Two short masts stand on a field robot's deck, one for a satellite antenna and one for a radio terminal. Each mast ends in an M12 stud, 18 mm long, below a shoulder of up to 25 mm diameter, and needs a base that joins it to the deck. Underneath is a 40 mm square tube with 2 mm corner radii, in one place bare and in the other covered by a 3 mm plate, with two M6 threads on its centreline, 76 mm apart and equally far from the mast's axis. Someone may lean on the mast with 50 N, 240 mm above the deck, from any side. The base stands in rain and is tightened from above. Twenty are made a year.

Leaning gives 50 × 0.24 = 12 N m. The worst direction is across the tube, where the base can tip over the end of the tube's flat, only 18 mm from the axis: 670 N, or about 330 N on each M6 screw. That is easy, so the shape follows from the stud and the screws.

I turn it from a slice of 6061-T6 bar and paint it. The flange is 100 mm across and 8 mm thick, which leaves almost 9 mm outside the 6.6 mm screw holes. Its upper edge has a 1 mm chamfer.

A cone rises from it, 56 mm wide at the flange and 34 mm at the top, 34 mm above the deck. At its foot it stays 5 mm clear of 10 mm screw heads, so a key fits from above. Its top gives the 25 mm shoulder a full seat.

The M12 thread runs right through, so the whole stud enters and the shoulder, not the stud's end, stops it.

The part in CadQuery (millimetres):

```python
"""Mast foot."""

import cadquery as cq

SIDES = (-1, 1)
CLEAR = {3: 3.4, 4: 4.5, 5: 5.5, 6: 6.6, 8: 9, 10: 11}
FOOT_D, FOOT_T, FOOT_CONE, FOOT_H, FOOT_SCREWS = 100, 8, (56, 34), 34, 76
STUD_D = 12

FOOT_OUTLINE = [(FOOT_D / 2, 0), (FOOT_D / 2, FOOT_T - 1), (FOOT_D / 2 - 1, FOOT_T), (FOOT_CONE[0] / 2, FOOT_T), (FOOT_CONE[1] / 2, FOOT_H)]

foot = (
    cq.Workplane("XZ")
    .polyline([(0, 0), *FOOT_OUTLINE, (0, FOOT_H)])
    .close()
    .revolve(360, (0, 0), (0, 1))
    .faces(">Z")
    .workplane()
    .hole(STUD_D)
    .faces(">Z")
    .workplane()
    .pushPoints([(0, s * FOOT_SCREWS / 2) for s in SIDES])
    .hole(CLEAR[6])
)

result = foot
```
